This housing holds the controls of a set of welding rollers. A cover 1.2 mm thick, 120 wide and 241 high outside, closes its left side and top. From the middle of the front's lower edge, x runs right, y back to 260, z up.

Front, x/z: 12 mm lamp −32/206, buttons 0/206, 0/161, toggles keyed below 32/206, −32/161, 32/161; M9 potentiometer 0/116, 2.8 mm peg 10.5 right of it; timer 44.8 square 0/43.
Back, x/z: inlet 27.1 × 31.6 at 0/101, M3 holes 40 apart; sockets with 0.6 mm flats, M20 0/30, M16 ±34/30; keyed 12 mm toggle 36/72.
Right wall, y/z: board holes 140 × 100 about 168/173, 90 × 60 about 165/50.
Floor, x/y: transformer, M4 holes 62 apart along y, about −22/178.
Cover's M4 holes: left y/z 8/215, 252/215, 27/8, 233/8; top x/y 52/25, 52/235.

Inside is 220 V: earth inlet, motor socket and cover. Dusty shop; 1,000 a year.

Every device needs a wall, yet the fitter needs two open sides to wire them. So I fold front, back, floor and a narrow top lip from the right wall, in one piece of 1.21 mm DC01. All openings are cut in the flat, and no seam has to be welded. Powder coat keeps rust off.

Lips 16 mm wide on front, back, floor and top carry the cover. The sheet would hold less than two turns of an M4 thread (1.21 / 0.7), so the six holes are 5.4 mm, for clinch nuts. Eight 4.2 mm holes take pressed-in standoffs for the boards, and two 4 mm holes take studs for the transformer. Three more in the back take earth studs, one each for inlet, motor socket and cover.

Nuts must not turn the devices as they are tightened. The toggles' holes therefore have a key, the sockets' holes two flats, and the potentiometer's peg a hole of its own. The corners where folds meet are cut away, so that the sheet doesn't jam there.

The part in build123d (millimetres):

```python
"""Case. The right wall, from which panel, back, floor and top lip are folded; their lips carry the cover."""

from build123d import *

SHEET_T = 1.21
SHEET_R = 1.2  # inside bend radius
SHEET_BEND = SHEET_T + SHEET_R
CLEAR = {2: 2.4, 3: 3.4, 4: 4.5, 5: 5.5, 6: 6.6, 8: 9, 12: 13.5}  # clearance holes, ISO 273
BOX_W = 120
BOX_L = 260
BOX_H = 241
BOX_LIP = 16
FLOOR_LIP_L = 70
SEAM = 0.3
SIDE_SCREWS = [(8, 215), (BOX_L - 8, 215), (27, 8), (BOX_L - 27, 8)]
TOP_SCREWS = [(52, 25), (52, BOX_L - 25)]
CLINCH_HOLE = 5.4
CLINCH_STUD_M = 4
STANDOFF_D = 4.2
DEVICE_M = 12
PANEL_PLAY = 0.2
DEVICE_PITCH = 32
UPPER_ROW = 206
LOWER_ROW = 161
TOGGLES = {"power": (DEVICE_PITCH, UPPER_ROW), "mode": (-DEVICE_PITCH, LOWER_ROW), "direction": (DEVICE_PITCH, LOWER_ROW)}
BUTTONS = {"reset": (0, UPPER_ROW), "lock": (0, LOWER_ROW)}
LAMP_AT = (-DEVICE_PITCH, UPPER_ROW)
POT_AT = (0, 116)
TIMER_AT = (0, 43)
WELD_TOGGLE_AT = (36, 72)  # in the back: up to weld, down for a dry run
TOGGLE_KEYWAY_W = 1.8  # under the bush
TOGGLE_KEYWAY_DEPTH = 0.85
POT_M = 9
POT_PEG_X = 10.5  # the peg keeps it from turning
POT_PEG_D = 2.8
TIMER_CUTOUT = 45.3
INLET_AT = (0, 101)
INLET_CUTOUT = (27.5, 32)
INLET_CUTOUT_R = 2
INLET_PITCH = 40
INLET_M = 3
MOTOR_SOCKET_AT = (0, 30)
PEDAL_SOCKET_AT = (34, 30)
WELDER_SOCKET_AT = (-34, 30)
MOTOR_SOCKET_M = 20
SIGNAL_SOCKET_M = 16
SOCKET_NECK_FLAT = 0.6  # off both sides of the thread
BOARD_EDGE = 5
SPEED_BOARD = (150, 110)
SPEED_BOARD_AT = (168, 173)
RELAY_BOARD = (100, 70)
RELAY_BOARD_AT = (165, 50)
TRANSFORMER_AT = (-22, 178)
TRANSFORMER_PITCH = 62
TRANSFORMER_STUDS = [(TRANSFORMER_AT[0], TRANSFORMER_AT[1] + s * TRANSFORMER_PITCH / 2) for s in (-1, 1)]
EARTH_X = -34
EARTH_Z = (140, 75, 200)  # for inlet, motor and cover
CUT = Mode.SUBTRACT


def at_x(x):
    """Drawn in y and z, extruded toward +x."""
    return Plane.YZ.offset(x)


def at_y(y):
    """Drawn in x and z, extruded toward -y."""
    return Plane.XZ.offset(-y)


def at_z(z):
    """Drawn in x and y, extruded toward +z."""
    return Plane.XY.offset(z)


def circles(plane, d, *centres):
    with BuildSketch(plane) as sketch:
        with Locations(*(centres or [(0, 0)])):
            Circle(d / 2)
    return sketch.sketch


def oblong(plane, u0, u1, v0, v1, r=0):
    with BuildSketch(plane) as sketch:
        with Locations(((u0 + u1) / 2, (v0 + v1) / 2)):
            Rectangle(abs(u1 - u0), abs(v1 - v0))
        if r:
            fillet(sketch.vertices(), r)
    return sketch.sketch


def centred(plane, w, h, r=0, at=(0, 0)):
    return oblong(plane, at[0] - w / 2, at[0] + w / 2, at[1] - h / 2, at[1] + h / 2, r)


def outline(plane, *corners):
    """A polygon; a third number rounds that corner."""
    with BuildSketch(plane) as sketch:
        Polygon(*[c[:2] for c in corners], align=None)
        for c in corners:
            if len(c) > 2:
                fillet(sketch.vertices().sort_by_distance((c[0], c[1], 0))[0], c[2])
    return sketch.sketch


def double_d(plane, d, flats, *centres):
    """A circle with two flats, against turning."""
    with BuildSketch() as shape:
        Circle(d / 2)
        Rectangle(2 * d, flats, mode=Mode.INTERSECT)
    with BuildSketch(plane) as sketch:
        with Locations(*(centres or [(0, 0)])):
            add(shape.sketch)
    return sketch.sketch


def folded(plane, *line, t=SHEET_T, r=SHEET_R):
    """The section of a sheet with square bends; the metal lies left of the line."""
    points = [Vector(*p) for p in line]
    ways = [(b - a).normalized() for a, b in zip(points, points[1:])]
    lefts = [Vector(-w.Y, w.X) * t for w in ways]
    near, far = [line[0]], [tuple(points[0] + lefts[0])[:2]]
    for k, p in enumerate(points[1:-1]):
        turns_left = ways[k].cross(ways[k + 1]).Z > 0
        q = p + lefts[k] + lefts[k + 1]
        near.append((p.X, p.Y, r + t if turns_left else r))
        far.append((q.X, q.Y, r if turns_left else r + t))
    return outline(plane, *near, line[-1], tuple(points[-1] + lefts[-1])[:2], *far[::-1])


def board_holes(size, at=(0, 0)):
    return [(at[0] + u * (size[0] / 2 - BOARD_EDGE), at[1] + v * (size[1] / 2 - BOARD_EDGE)) for u in (-1, 1) for v in (-1, 1)]


BOARD_POSTS = board_holes(SPEED_BOARD, SPEED_BOARD_AT) + board_holes(RELAY_BOARD, RELAY_BOARD_AT)


def toggle_holes(plane, *centres):
    """Each has a key for the keyway in the toggle's bush."""
    r = (DEVICE_M + PANEL_PLAY) / 2
    with BuildSketch(plane) as holes:
        with Locations(*centres):
            Circle(r)
            with Locations((0, -r)):
                Rectangle(TOGGLE_KEYWAY_W - PANEL_PLAY, 2 * TOGGLE_KEYWAY_DEPTH, mode=CUT)
    return holes.sketch


def socket_neck(plane, d, *centres):
    """The section of a round socket's thread, or its hole."""
    return double_d(plane, d, d - 2 * SOCKET_NECK_FLAT, *centres)


right, left, top = BOX_W / 2, SHEET_T - BOX_W / 2, BOX_H - SHEET_T
with BuildPart() as case:
    extrude(folded(at_z(SHEET_BEND), (left, BOX_LIP), (left, 0), (right, 0), (right, BOX_L), (left, BOX_L), (left, BOX_L - BOX_LIP)),
            top - 2 * SHEET_BEND)
    for y in (BOX_LIP + 1 + FLOOR_LIP_L, BOX_L - BOX_LIP - 1):  # the brake's punch passes between the floor's two lips
        extrude(folded(at_y(y), (left, BOX_LIP), (left, 0), (0, 0)), FLOOR_LIP_L)
    extrude(folded(at_y(BOX_L - SHEET_BEND), (left + SHEET_BEND, 0), (right, 0), (right, top), (right - BOX_LIP, top)), BOX_L - 2 * SHEET_BEND)
    for y in (SHEET_T, BOX_L):
        extrude(oblong(at_y(y), left + SHEET_BEND, right - SHEET_BEND, 0, top), SHEET_T)
    with Locations(*[(right, y, z) for y in (0, BOX_L) for z in (0, top)]):
        Box(*[2 * (SHEET_BEND + 2 * SEAM)] * 3, mode=CUT)  # corner reliefs
    extrude(circles(at_x(left), CLINCH_HOLE, *SIDE_SCREWS), SHEET_T, mode=CUT)
    extrude(circles(at_z(top), CLINCH_HOLE, *TOP_SCREWS), -SHEET_T, mode=CUT)
    panel, back = at_y(SHEET_T), at_y(BOX_L)
    for opening in (
        circles(panel, DEVICE_M + PANEL_PLAY, LAMP_AT, *BUTTONS.values()),
        toggle_holes(panel, *TOGGLES.values()),
        toggle_holes(back, WELD_TOGGLE_AT),
        circles(panel, POT_M + PANEL_PLAY, POT_AT),
        circles(panel, POT_PEG_D + PANEL_PLAY, (POT_AT[0] + POT_PEG_X, POT_AT[1])),
        centred(panel, TIMER_CUTOUT, TIMER_CUTOUT, at=TIMER_AT),
        centred(back, *INLET_CUTOUT, INLET_CUTOUT_R, INLET_AT),
        circles(back, CLEAR[INLET_M], *[(INLET_AT[0] + s * INLET_PITCH / 2, INLET_AT[1]) for s in (-1, 1)]),
        socket_neck(back, MOTOR_SOCKET_M + PANEL_PLAY, MOTOR_SOCKET_AT),
        socket_neck(back, SIGNAL_SOCKET_M + PANEL_PLAY, PEDAL_SOCKET_AT, WELDER_SOCKET_AT),
        circles(back, CLINCH_STUD_M, *[(EARTH_X, z) for z in EARTH_Z]),
        circles(at_x(right - SHEET_T), STANDOFF_D, *BOARD_POSTS),
        circles(at_z(0), CLINCH_STUD_M, *TRANSFORMER_STUDS),
    ):
        extrude(opening, SHEET_T, mode=CUT)

result = case.part
```
